Two small caster forks at the front of a pool robot must always lean to the same side. Link them.

The forks pivot on upright pins 38 mm apart and swing 15 degrees each way. Each has an upright peg, 4 mm across and 3.6 mm high, 9.5 mm behind its pivot. Forks and pegs are acetal, and the top 0.5 mm of each peg tapers to 3.2 mm. With the forks' flat tops as zero height, the tray's roof is at 4 mm. Round each pivot a fixed boss of 9.1 mm diameter comes down from that roof. Behind the pivots there are 16 mm to a wall, and 36 mm to each side of the middle.

The load is small: 2.5 N of side force on a roller, 19 mm from its pivot, comes to 5 N at the peg. What matters is that the link never binds, even with sand about, since only the floor's drag moves the forks. It works under water without grease and should need no fasteners. 30,000 a year.

Equal arms and equal spacing make a parallelogram, so a straight bar with two holes 38 mm apart keeps the forks parallel at every angle.

The roof can hold it in place. At 3 mm thick the bar has 1 mm of lift, and even when raised it still sits on 2.6 mm of each peg, 2.1 mm of that at full width. No clip or screw is needed.

The holes are 4.3 mm on 4 mm pegs, loose enough for fine sand and for moulding tolerances. The bar is 7.6 mm wide. At full swing it comes 0.3 mm closer to the pivots and still clears the bosses by about 0.8 mm, less the play in the joints. Beside each hole 1.65 mm remains on either side: 5 N over 9.9 mm² is 0.5 MPa, so stiffness in handling sets the section, not load.

I mould it in acetal, which needs no grease. On acetal pegs it rubs and wears more than on another material, but the load is small: even at a friction coefficient of 0.4, 5 N at a radius of 2 mm costs 4 N mm at each peg, 8 of the 47.5 N mm that the roller brings, so the link still moves. The ends are rounded, and the gate is in the middle of one long side, away from the holes.

The model, in build123d:

```python
"""Tie bar. Makes both forks fall to the same side; the tray's roof keeps it on their pegs."""

from math import radians, tan
from build123d import *

DRAFT = tan(radians(1))
ROLLER_X = 19
TIE_PEG_D = 4
TIE_T = 3


def outline(points, z=0, grow=0):
    """A face through corners (x, y) or (x, y, radius), offset outward by grow."""
    spots = [Vector(p[0], p[1], z) for p in points]
    hand = 1 if sum(a.cross(b).Z for a, b in zip(spots, spots[1:] + spots[:1])) > 0 else -1
    corners = []
    for k, (p, here) in enumerate(zip(points, spots)):
        come, go = (here - spots[k - 1]).normalized(), (spots[(k + 1) % len(spots)] - here).normalized()
        out = (come + go).cross(Vector(0, 0, hand)) / (1 + come.dot(go))
        here, bulge = here + out * grow, 1 if come.cross(go).Z * hand > 0 else -1
        if len(p) == 2:
            corners.append([here])
            continue
        radius = max(p[2] + bulge * grow, 0.2)
        back = radius * tan(radians(come.get_angle(go)) / 2)
        corners.append([here - come * back, here - (out - out.normalized()) * radius * bulge, here + go * back])
    edges = []
    for corner, following in zip(corners, corners[1:] + corners[:1]):
        edges += [Edge.make_three_point_arc(*corner)] if len(corner) == 3 else []
        edges.append(Edge.make_line(corner[-1], following[0]))
    return Face(Wire(edges))


def oblong(x0, x1, y0, y1, radius=0):
    return [(x, y, radius)[: 3 if radius else 2] for x, y in [(x0, y0), (x1, y0), (x1, y1), (x0, y1)]]


def wall(points, z0, z1, draft=DRAFT, grow=0, mode=Mode.ADD):
    """A drafted extrusion, true to its outline at z0 and narrower toward z1 (wider, if the draft is negative)."""
    add(Solid.make_loft([outline(points, z, grow - draft * abs(z - z0)).outer_wire() for z in (z0, z1)], True), mode=mode)


def pin(d, z0, z1, draft=DRAFT, mode=Mode.ADD):
    """A boss or cored hole of diameter d at z0, narrower toward z1 (wider, if the draft is negative)."""
    base, high = Plane((0, 0, z0), x_dir=(1, 0, 0), z_dir=(0, 0, z1 - z0)), abs(z1 - z0)
    add(Solid.make_cone(d / 2, d / 2 - draft * high, high, base) if draft else Solid.make_cylinder(d / 2, high, base), mode=mode)


def bore(d, z0, z1, draft=0):
    pin(d, z0, z1, draft, Mode.SUBTRACT)


with BuildPart() as bar:
    wall(oblong(-ROLLER_X - 4, ROLLER_X + 4, -3.8, 3.8, 3.5), 0, TIE_T)
    with GridLocations(2 * ROLLER_X, 0, 2, 1):
        bore(TIE_PEG_D + 0.3, 0, TIE_T)

result = bar.part
```
